- Two of these, face to face, make the lever that joins a servo's horn to two ball joints in a small robot.
- Datum: the servo's axis, in the lever's middle plane; x runs along the lever.
- Horn: 7 mm thick, centred on the middle plane, 15 high, ending at x = 39.5. Its four 3.2 holes lie on 10 × 8.4, centred at x = 29.5, for M3 × 20 screws with nuts.
- Ball stud: M5, at x = 62, square to the middle plane, with 7.5 mm of thread to hold. Its spacer seats on the outer face, 8 mm from the middle plane. The lever's two balls must share one line.
- Screw heads on the servo sweep past up to 18.4 mm from the axis, so nothing may come nearer.
- It passes on 0.92 N m at stall, and up to 50 N along the stud when a hand squeezes the links.
- 150 a year.

Making both halves alike gives one drawing and one pair of set-ups for all 150. They are milled from 6061, nearly everything from the seam side, then turned over and faced to thickness.

Each half is 7.9 thick, so the pair leaves a 0.2 gap in its 16 mm. A recess 3.4 deep takes half the horn, and the halves close on it before they meet, so the screws really clamp. Beside the horn 4.5 of metal remains. The load is light: 0.92/0.062 = 15 N at the studs makes 482 N mm about the clamp's centre, or 74 N shared by four screws 6.5 from it.

Clearance holes alone would let the halves slip and put the balls out of line. Two reamed 3 mm dowel holes, at 44 and 55 between horn and stud, prevent that.

The block starts at 19.5, 1.1 clear of the servo's screw heads, and ends at 69.5 with 2 mm corners. The M5 hole runs right through, so all 7.5 of the stud's thread engages.

CAD program (FreeCAD, mm):

```python
"""Lever half. Its seam face is z = 0; the two halves of a lever are alike."""

import FreeCAD as App
import Part
from FreeCAD import Vector

LEVER_L = 62
LEVER_W = 16
LEVER_H = 15
LEVER_END_R = 2
BLOCK_START, BLOCK_L = 19.5, 50
HORN_L, HORN_T = 39.5, 7
CLAMP_X = 29.5
CLAMP_HOLES = (10, 8.4)
M3_CLOSE = 3.2
CLAMP_GAP = 0.2  # the halves close on the horn before they meet
DOWEL_D = 3
DOWEL_XS = (44, 55)
DOWEL_SEAT, DOWEL_PILOT, DOWEL_PILOT_DEPTH = 4.4, 2.8, 5
HALF_T = (LEVER_W - CLAMP_GAP) / 2
STUD_D = 5


def bar(start, end):
    block = Part.makeBox(end - start, LEVER_H, HALF_T, Vector(start, -LEVER_H / 2, 0))
    end_corners = [
        e for e in block.Edges
        if e.CenterOfMass.x > end - 0.01 and abs(e.CenterOfMass.y) > LEVER_H / 2 - 0.01
    ]
    return block.makeFillet(LEVER_END_R, end_corners)


def through_hole(x, y, d):
    return Part.makeCylinder(d / 2, HALF_T + 2, Vector(x, y, -1))


half = bar(BLOCK_START, BLOCK_START + BLOCK_L)
half = half.cut(
    Part.makeBox(HORN_L, 2 * LEVER_H, (HORN_T - CLAMP_GAP) / 2, Vector(0, -LEVER_H, 0))
)
for dx in (-CLAMP_HOLES[0] / 2, CLAMP_HOLES[0] / 2):
    for y in (-CLAMP_HOLES[1] / 2, CLAMP_HOLES[1] / 2):
        half = half.cut(through_hole(CLAMP_X + dx, y, M3_CLOSE))
half = half.cut(through_hole(LEVER_L, 0, STUD_D))
for x in DOWEL_XS:
    half = half.cut(Part.makeCylinder(DOWEL_D / 2, DOWEL_SEAT, Vector(x, 0, 0)))
    half = half.cut(Part.makeCylinder(DOWEL_PILOT / 2, DOWEL_PILOT_DEPTH, Vector(x, 0, 0)))

result = half.removeSplitter()
Part.show(result)
```
